Between a motor's rear shield and its cover, this part keeps out dust and splashes to IP54, near 100 °C. Both faces are octagons 100 mm across with four 60 mm sides, and the cover's hollow is 82.5 mm across. Four cover screws at (42.5, 25.5) mm from the axis and its quarter turns pass through 7.6 mm pads, which hold the faces 0.8 mm apart. The shield also has open 9.5 mm bolt recesses at (42.5, −25.5) and its quarter turns, each with only 2 mm of land round it. We need 5,000 a year.

The pads fix the gap at 0.8 mm, so a 1 mm sheet is squeezed by 20% however hard the screws are tightened. NBR of 50 Shore A is soft enough to fill the cover's cast face at that squeeze. It works near its long-term temperature limit, so it should be renewed when the cover comes off.

A flat shape with plain holes is cut on a steel-rule die. The outline stays 0.4 mm inside the octagon so that the rubber doesn't stand out. The 84 mm bore leaves the bolt recesses and their 2 mm lands fully covered. Holes of 8.2 mm clear the pads by 0.3 mm all round and leave 3 mm of rubber at the nearest edge.

CAD program (build123d, mm):

```python
"""Cover gasket."""

from build123d import *

BODY_W = 100
TIE_OUT, TIE_ALONG = 42.5, 25.5  # tie bolts and cover screws stand in two opposite pinwheels
REAR_FLAT = 60
GASKET_T = 1
GASKET_BORE = 84
GASKET_HOLE = 8.2


def pinwheel(x, y):
    return [(x, y), (-y, x), (-x, -y), (y, -x)]


COVER_SPOTS = pinwheel(TIE_OUT, TIE_ALONG)


def octagon(inset=0.0):
    """The outline of rear shield, gasket and cover."""
    with BuildSketch() as outline:
        Rectangle(BODY_W, BODY_W)
        chamfer(outline.vertices(), (BODY_W - REAR_FLAT) / 2)
        if inset:
            offset(amount=-inset, kind=Kind.INTERSECTION)
    return outline.sketch


with BuildPart() as gasket:
    with BuildSketch():
        add(octagon(0.4))
        Circle(GASKET_BORE / 2, mode=Mode.SUBTRACT)
        with Locations(*COVER_SPOTS):
            Circle(GASKET_HOLE / 2, mode=Mode.SUBTRACT)
    extrude(amount=GASKET_T)

result = gasket.part
```
